The part wanted here links a chair caster's wheel to its swivel and turns freely between two ball rows. The datum is the top of its upper face, on the swivel axis.

- Above: twenty 4 mm balls on a 27 mm circle, centres at +1.55 mm, under a fixed race 35 mm across whose rim ends at +1.3 mm.
- Below: sixteen 4 mm balls on a 22 mm circle, centres at -3.55 mm.
- A fixed tube 17.9 mm across joins the races through the middle. The lower race is 29.1 mm across and reaches down to -7.1 mm.
- Wheel: 75 mm across, 24 mm wide, axle 23 mm behind the axis at -51.5 mm.
- A 6 mm axle clamps a column 27 mm long between this part's sides.
- Load: 623 N upward at the axle, for years of daily indoor use.
- 1,000,000 a year, at low cost.

A single pressing of 2 mm S235 strip makes crown, bridge and both legs, with the ball tracks coined straight into the crown. That saves two separate races.

The tracks are 0.5 mm deep with a 2.05 mm radius, and wrap the balls about 40 degrees to each side. The two rows differ in diameter, so each track keeps 1.5 mm of steel behind it. Carbonitriding all over hardens them. The core stays fairly soft, so a hard drop may still mark a track.

The hole is 18.5 mm, 0.3 mm clear of the tube all round. The legs stand 27 mm apart, but the lower race is wider, so the sides bulge to an inner radius of 15.8 mm, 1.25 mm clear of it. A short skirt stiffens the front edge.

Each leg tapers to a 6.5 mm radius round a 6.2 mm hole, where the pressure is 311.5 / (6 x 2) = 26 MPa. The holes are pierced after forming, to line up. Black paint finishes it.

The model, in FreeCAD:

```python
"""Fork."""

import FreeCAD as App
import Part
from FreeCAD import Vector
from math import cos, radians, sin, tan

OFFSET, AXLE_DROP = 23, 51.5  # the axle behind the swivel axis and under the crown
FORK_T, LEG_GAP = 2, 27
LEG_Y = LEG_GAP / 2 + FORK_T
CROWN_R, SKIRT_H = 17.8, 9
CORNER_R, BLEND_R = 3.6, 3
BRIDGE_DROP, BRIDGE_SLOPE = 4, 6  # over the axle; the bridge falls to the rear
LEG_END_R, FRONT_SLOPE, REAR_SLOPE, SKIRT_BLEND_R = 6.5, 32, 6, 6
CROWN_HOLE = 18.5
BALL_D = 4
UPPER_R = 13.5
LOWER_R = 11
TRACK_R = BALL_D / 2 + 0.05  # room for coat and play
TRACK_DEPTH = 0.5  # coined into each face of the crown; a track wraps its balls about 40 degrees to both sides of the load
UPPER_Z = TRACK_R - TRACK_DEPTH
LOWER_Z = -FORK_T - UPPER_Z
AXLE_D = 6
HOLE_PLAY = 0.2  # of the axle in its holes


def fork_form(depth):
    """The solid under the fork's outer skin (depth 0) or inner skin (depth FORK_T): bridge and legs, blended into the crown."""
    r, corner, foot = CROWN_R - depth, CORNER_R - depth, -AXLE_DROP - 2 * LEG_END_R
    bridge = -BRIDGE_DROP - depth / cos(radians(BRIDGE_SLOPE))
    fall = OFFSET * tan(radians(BRIDGE_SLOPE))
    y = LEG_Y - depth
    side = Part.makePolygon([
        Vector(-2 * OFFSET, -y, foot),
        Vector(0, -y, foot),
        Vector(0, -y, bridge + fall),
        Vector(-2 * OFFSET, -y, bridge - fall),
        Vector(-2 * OFFSET, -y, foot),
    ])
    legs = Part.Face(side).extrude(Vector(0, 2 * y, 0))
    top = max(legs.Faces, key=lambda f: f.CenterOfMass.z)
    legs = legs.makeFillet(corner, [e for e in top.Edges if e.BoundBox.YLength < y])

    arc_start, arc_end = Vector(r, 0, -CORNER_R), Vector(r - corner, 0, -depth)
    arc_mid = Vector(r - corner + corner * sin(radians(45)), 0, -CORNER_R + corner * sin(radians(45)))
    profile = Part.Wire([
        Part.makeLine(Vector(0, 0, foot), Vector(r, 0, foot)),
        Part.makeLine(Vector(r, 0, foot), arc_start),
        Part.Arc(arc_start, arc_mid, arc_end).toShape(),
        Part.makeLine(arc_end, Vector(0, 0, -depth)),
        Part.makeLine(Vector(0, 0, -depth), Vector(0, 0, foot)),
    ])
    crown = Part.Face(profile).revolve(Vector(0, 0, 0), Vector(0, 0, 1), 360)

    # the edges where the bridge and the legs run into the crown
    joint = App.BoundBox(-CROWN_R, -CROWN_R, foot + 1, -CROWN_R / 4, CROWN_R, 0)
    form = legs.fuse(crown).removeSplitter()
    return form.makeFillet(BLEND_R + depth, [e for e in form.Edges if joint.isInside(e.CenterOfMass)])


def ball_track(radius, z):
    """A ring that the dies coin into the crown."""
    return Part.makeTorus(radius, TRACK_R, Vector(0, 0, z))


def fork_outline(y):
    """The fork from the side: two straight edges that touch the leg's round end, and the skirt."""
    rear_a, front_a = radians(REAR_SLOPE), radians(FRONT_SLOPE)
    rear = Vector(-OFFSET - LEG_END_R * cos(rear_a), y, -AXLE_DROP + LEG_END_R * sin(rear_a))
    front = Vector(-OFFSET + LEG_END_R * cos(front_a), y, -AXLE_DROP - LEG_END_R * sin(front_a))
    rear_top = rear.x + (UPPER_Z - rear.z) * tan(rear_a)
    front_top = front.x + (-SKIRT_H - front.z) * tan(front_a)
    half = radians(90 - FRONT_SLOPE) / 2
    blend = SKIRT_BLEND_R * tan(half)  # from the corner to the ends of its arc
    blend_start = Vector(front_top - blend * sin(front_a), y, -SKIRT_H - blend * cos(front_a))
    blend_mid = Vector(
        front_top + blend - SKIRT_BLEND_R * sin(half), y, -SKIRT_H - SKIRT_BLEND_R * (1 - cos(half))
    )
    blend_end = Vector(front_top + blend, y, -SKIRT_H)
    skirt = Part.makePolygon([
        blend_end,
        Vector(2 * CROWN_R, y, -SKIRT_H),
        Vector(2 * CROWN_R, y, UPPER_Z),
        Vector(rear_top, y, UPPER_Z),
        rear,
    ])
    return Part.Wire([
        Part.Arc(rear, Vector(-OFFSET, y, -AXLE_DROP - LEG_END_R), front).toShape(),
        Part.makeLine(front, blend_start),
        Part.Arc(blend_start, blend_mid, blend_end).toShape(),
        *skirt.Edges,
    ])


crown_hole = Part.makeCylinder(CROWN_HOLE / 2, 4 * AXLE_DROP, Vector(0, 0, -2 * AXLE_DROP))
axle_hole = Part.makeCylinder(
    (AXLE_D + HOLE_PLAY) / 2,
    4 * CROWN_R,
    Vector(-OFFSET, -2 * CROWN_R, -AXLE_DROP),
    Vector(0, 1, 0),
)

result = (
    fork_form(0)
    .cut(fork_form(FORK_T))
    .cut(ball_track(UPPER_R, UPPER_Z))
    .cut(ball_track(LOWER_R, LOWER_Z))
    .common(Part.Face(fork_outline(-2 * CROWN_R)).extrude(Vector(0, 4 * CROWN_R, 0)))
    .cut(crown_hole)
    .cut(axle_hole)
    .removeSplitter()
)
Part.show(result)
```
